Four white lamps light the view of a swallowable camera, but they sit well behind its window. A piece is needed to carry their light forward.

Datum: the window's inner face, on the optical axis.

- The window is acrylic, 5.5 mm in diameter and 2.5 mm thick; the piece is fixed to it.
- The lamps stand in a circle of 2.2 mm radius, with their tops 1.7 mm behind the datum.
- A black lens holder, 3 mm in diameter, passes through the middle.
- As much light as possible should leave through the window, and spread evenly enough to show tissue that lies on it.
- Dry air round it, 37 °C, no load.
- 20 a year.

Light stays inside clear plastic as long as its walls are smooth and have air beside them. So this is a plain acrylic ring, polished all over and held only by its front face. It is the same plastic as the window, so little is reflected at the cemented joint.

The bore is 3.2 mm, which keeps 0.1 mm of air round the lens holder. The outside is 5.5 mm, the window's full width. That makes a ring 1.15 mm wide with its middle at 2.17 mm radius, right over the lamps.

It is 1.7 mm long and fills the gap from lamps to window. That leaves no room for the cement, or for a lamp that stands a little high, and the ring would then press on the lamps. It must be shortened to 1.6 mm before it is made; 0.1 mm of air over the lamps costs little light. I estimate that two thirds of the light gets out, and that the window's middle gets a fifth of what its rim does; a bench test must show whether that is even enough. Turning from cast rod gives round, true walls to polish. Only the outer edge at the window is broken, by 0.05 mm.

The model, in build123d:

```python
"""Light guide. A polished ring, centred over the lamps and twice as wide. It is cemented to the window, and has air inside and out, so that two thirds of
their light leave the window: 1 lm, or 130 lx on a stomach wall 50 mm off.
The origin is the middle of the end at the lamps, and +z points to the window, whose inner face is at z = GUIDE_LENGTH."""

from build123d import *

GLUE = 0.1
WINDOW_D = 5.5
WINDOW_T = 2.5
CAMERA_X = 5.1
HOLDER_D = 3
HOLDER_LENGTH = CAMERA_X - WINDOW_T
LAMP_HEIGHT = 0.9
GUIDE_BORE, GUIDE_LENGTH, GUIDE_CHAMFER = HOLDER_D + 2 * GLUE, HOLDER_LENGTH - LAMP_HEIGHT, 0.05

with BuildPart() as guide:
    with BuildSketch():
        Circle(WINDOW_D / 2)
        Circle(GUIDE_BORE / 2, mode=Mode.SUBTRACT)
    extrude(amount=GUIDE_LENGTH)
    chamfer(guide.faces().sort_by(Axis.Z)[-1].outer_wire().edges(), GUIDE_CHAMFER)

result = guide.part
```
